Lower deck of an eight-arm drone's hub; 150 a year. Datum: centre of the upper face, nose toward -y.

- Eight arm hinges, every 45° from 22.5°. Each has two 6 mm cheeks, 22 mm apart, standing on the deck, with M2.5 threads at radii 138 and 161.5, 14 mm either side of the arm's line. Each hinge loads the deck with 220 N in its plane.
- A folded arm stops against the deck's edge at radius 166.
- Two leg units lie flat underneath, x 52 to 155, y -40 to 23, on M3 screws at x 64 and 122, y 17.4 and -34.1; the second is turned 180°. A hard landing on one skid, 3 g at 11 kg, pushes its unit up with 324 N at x 196.
- M4 posts at (±47, ±88). M3: circuit board (±35, ±35), battery socket (57, 91.5) and (57, 122.5).
- Cables: 30 mm grommet at the centre, 14 mm ones at (60, -60) and (-60, 60); flat looms at nose and tail. Arm looms are tied at radius 104, the power module's loom at radius 79, 225°, and the main lead underneath at (0, 64).

The hinge loads lie in the plane of the deck and every neighbour is a hole pattern, so this is flat sheet: 2.5 mm carbon-cloth phenolic laminate, routed.

The legs and the posts also bend it. In a hard landing the leg unit pulls on its two inner screws with 324 x 74 / 58 = 413 N, some 270 N of it on the nearer one. That is 6 MPa of shear round its 5.7 mm head, which is little. The bending of the whole deck is not worked out: press one skid of the first aircraft with 324 N before more decks are cut.

The outline is an octagon, 266 mm across flats, with a 35 mm wide lobe at each arm. A lobe just covers the two cheeks, which measure 34 mm over their outsides, and its end at radius 166 is the folded arm's stop. The corners where lobes meet the octagon have 6 mm radii, which spread the hinge load and suit the cutter.

The M2.5 holes are countersunk from below, because some of them lie under the edge of the leg units, which must sit flat. Four screws share 220 N, 55 N each. The countersink leaves about 1 mm of straight hole, so the laminate sees some 20 MPa.

The nose slot is 45 x 7 mm and the tail slot 14 x 4 mm. Pairs of 6.5 mm holes take the cable ties; the main lead's tie has two slots, 7 x 3.5 mm.

CAD program (CadQuery, mm):

```python
"""Bottom plate. Its lower face lies on z = 0, so the brief's datum is at z = 2.5."""

import math
import cadquery as cq

CLEAR = {2.5: 2.7, 3: 3.2, 4: 4.3}
SUNK_HEAD = {2.5: (5.6, 1.55, 1.5), 3: (6.72, 1.86, 2)}  # ISO 10642
WASHER = {3: (3.2, 7, 0.5), 4: (4.3, 9, 0.8)}  # ISO 7089 sizes, in nylon or steel
PLAY = 0.1  # side play in the leg units, which helps to place their screws
SHEET = 2.5
DECK_Z = 403
BELLY_Z = DECK_Z - SHEET
ARM_COUNT, FIRST_ARM = 8, 247.5
HUB_FLAT, LOBE_R, LOBE_W, LOBE_FILLET = 133, 166, 35, 6
NOSE_SLOT_Y, NOSE_SLOT = -125.5, (45, 7)
TAIL_SLOT_Y, TAIL_SLOT = 118, (14, 4)
TIE_SLOT, TIE_SLOT_Y, TIE_SLOT_PITCH = (7, 3.5), 64, 16
TIE_HOLE, TIE_PITCH, ARM_TIE_R, FEED_TIE_R = 6.5, 10.5, 104, 79
PIN_HOLE = 2.2
NOSE_PIN_HOLES = [(29, NOSE_SLOT_Y), (-29, NOSE_SLOT_Y)]
MAIN_GROMMET = (30, 24, 36)
SERVO_GROMMET = (14, 10, 18)
CHEEK_GAP = 22
CHEEK_T = 6
CHEEK_SCREW_R = (138, 161.5)
CHEEK_SCREWS = [(r, s * (CHEEK_GAP + CHEEK_T) / 2) for r in CHEEK_SCREW_R for s in (1, -1)]
LEG_X = 78
SEAT_W = 27
LINK_Y = 19
FORK_GAP = 6
CRANK_Y = LINK_Y + FORK_GAP
CRANK_T = 5
BUSH_WALL = 1
RETRACT_T, RETRACT_Y, DRIVE_Y = 6, SEAT_W / 2 + PLAY + WASHER[4][2], CRANK_Y + CRANK_T + PLAY + BUSH_WALL
RETRACT_SCREW_X = (-14, 44)
RETRACT_SCREWS = [(LEG_X + x, y) for x in RETRACT_SCREW_X for y in (RETRACT_Y + RETRACT_T / 2, -DRIVE_Y - RETRACT_T / 2)]
SERVO_LEAD = (60, -60)
CORNERS = [(1, 1), (-1, 1), (-1, -1), (1, -1)]
POST_X = 47
POST_Y = 88
POSTS = [(a * POST_X, b * POST_Y) for a, b in CORNERS]
INLET_SIZE = (30, 25, 12)
INLET_AT = (76, 107, BELLY_Z - INLET_SIZE[2] / 2)
SADDLE_X = -19
SADDLE_SCREW = 15.5
SADDLE_SCREWS = [(INLET_AT[0] + SADDLE_X, INLET_AT[1] + s * SADDLE_SCREW) for s in (1, -1)]
BOARD_HOLE_XY = 35
BOARD_HOLES = [(a * BOARD_HOLE_XY, b * BOARD_HOLE_XY) for a, b in CORNERS]
MODULE_AT = (110, 225)


def around(points, count, start=0):
    """The points, repeated count times about the origin from the angle start."""
    turns = [math.radians(start + i * 360 / count) for i in range(count)]
    return [
        (x * math.cos(a) - y * math.sin(a), x * math.sin(a) + y * math.cos(a))
        for a in turns
        for x, y in points
    ]


def radius_of(edge):
    return math.hypot(edge.Center().x, edge.Center().y)


def hub():
    corner_r = HUB_FLAT / math.cos(math.pi / ARM_COUNT)
    lobes = (
        cq.Workplane("XY")
        .polarArray(LOBE_R - 20, FIRST_ARM, 360, ARM_COUNT)
        .rect(40, LOBE_W)
        .extrude(SHEET)
    )
    return (
        cq.Workplane("XY")
        .polyline(around([(corner_r, 0)], ARM_COUNT, FIRST_ARM))
        .close()
        .extrude(SHEET)
        .union(lobes)
        .edges("|Z").filter(lambda e: radius_of(e) < LOBE_R).fillet(LOBE_FILLET)
        .edges("|Z").filter(lambda e: radius_of(e) > LOBE_R).fillet(1)
    )


nose_slot = cq.Sketch().rect(*NOSE_SLOT).vertices().fillet(2)
tie_pair = [s * TIE_PITCH / 2 for s in (1, -1)]

plate = (
    hub()
    .faces(">Z").workplane(origin=(0, 0, 0))
    .pushPoints([(0, NOSE_SLOT_Y)]).placeSketch(nose_slot).cutThruAll()
    .pushPoints([(0, TAIL_SLOT_Y)]).slot2D(*TAIL_SLOT).cutThruAll()
    .pushPoints([(0, 0)]).hole(MAIN_GROMMET[0])
    .pushPoints([(s * TIE_SLOT_PITCH / 2, TIE_SLOT_Y) for s in (1, -1)]).slot2D(*TIE_SLOT, 90).cutThruAll()
    .pushPoints(around([(ARM_TIE_R, y) for y in tie_pair], ARM_COUNT, FIRST_ARM)).hole(TIE_HOLE)
    .pushPoints(around([(FEED_TIE_R, y) for y in tie_pair], 2, MODULE_AT[1])).hole(TIE_HOLE)
    .pushPoints(NOSE_PIN_HOLES).hole(PIN_HOLE)
    .pushPoints(around([SERVO_LEAD], 2)).hole(SERVO_GROMMET[0])
    .pushPoints(around(RETRACT_SCREWS, 2)).hole(CLEAR[3])
    .pushPoints(BOARD_HOLES + SADDLE_SCREWS).hole(CLEAR[3])
    .pushPoints(POSTS).hole(CLEAR[4])
)
plate = (
    plate.faces("<Z").workplane(origin=(0, 0, 0))
    .pushPoints(around(CHEEK_SCREWS, ARM_COUNT, FIRST_ARM))
    .cskHole(CLEAR[2.5], SUNK_HEAD[2.5][0], 90)
)

result = plate
```
